When a robot finger bends at the knuckle, this small bar makes its tip curl too. One end is hinged in the palm, the other in the fingertip.

- Two 2 mm ground pins, parallel and 42.2 mm apart; the bar turns on both.
- It moves in slots 3.4 mm wide.
- It crosses the finger from front to back and passes two 3 mm pins. Its centre line comes within 3.86 mm of the knuckle pin's axis with the finger straight, and 3.87 mm of the tip joint's at full bend.
- It is pushed lengthwise with up to 100 N.
- Play shows directly as a loose fingertip.
- 160 a year, indoors, no lubrication.

The pins it passes set the width: 3.86 − 1.5 leaves 2.36 mm on each side of the centre line. I make the bar 4.2 mm wide with round ends, which keeps about 0.26 mm clear. At 3 mm thick it has 0.2 mm to each side of its slot.

That leaves only 1.1 mm of wall round the holes, too little for a printed plastic bar to keep its holes true, so it is milled from 7075-T6 and anodised. The holes are reamed to 2.03 mm, which lets the pins turn with little play.

Strength isn't critical. The pins press with 100 N / (2 × 3 mm) = 17 MPa, and the bar would buckle only at about 3.7 kN. Both ends are alike, so it fits either way round. Wear in the dry holes is what will loosen the fingertip in time, and the bar is cheap to replace.

The part in OpenSCAD (millimetres):

```openscad
// Finger link.

$fn = 96;

eps = 0.01;

PHALANX = 41;
LINK_FROM = [-5, 4.2];
LINK_TO = [5, 4.2 - PHALANX];
LINK_SPAN = norm(LINK_TO - LINK_FROM);

link_r = 2.1;
link_t = 3;
pin_d = 2.03;

module link() {
    difference() {
        translate([0, 0, -link_t / 2])
            linear_extrude(link_t)
                hull()
                    for (y = [0, LINK_SPAN])
                        translate([0, y]) circle(link_r);
        for (y = [0, LINK_SPAN])
            translate([0, y, 0])
                cylinder(d = pin_d, h = link_t + 2 * eps, center = true);
    }
}

link();
```
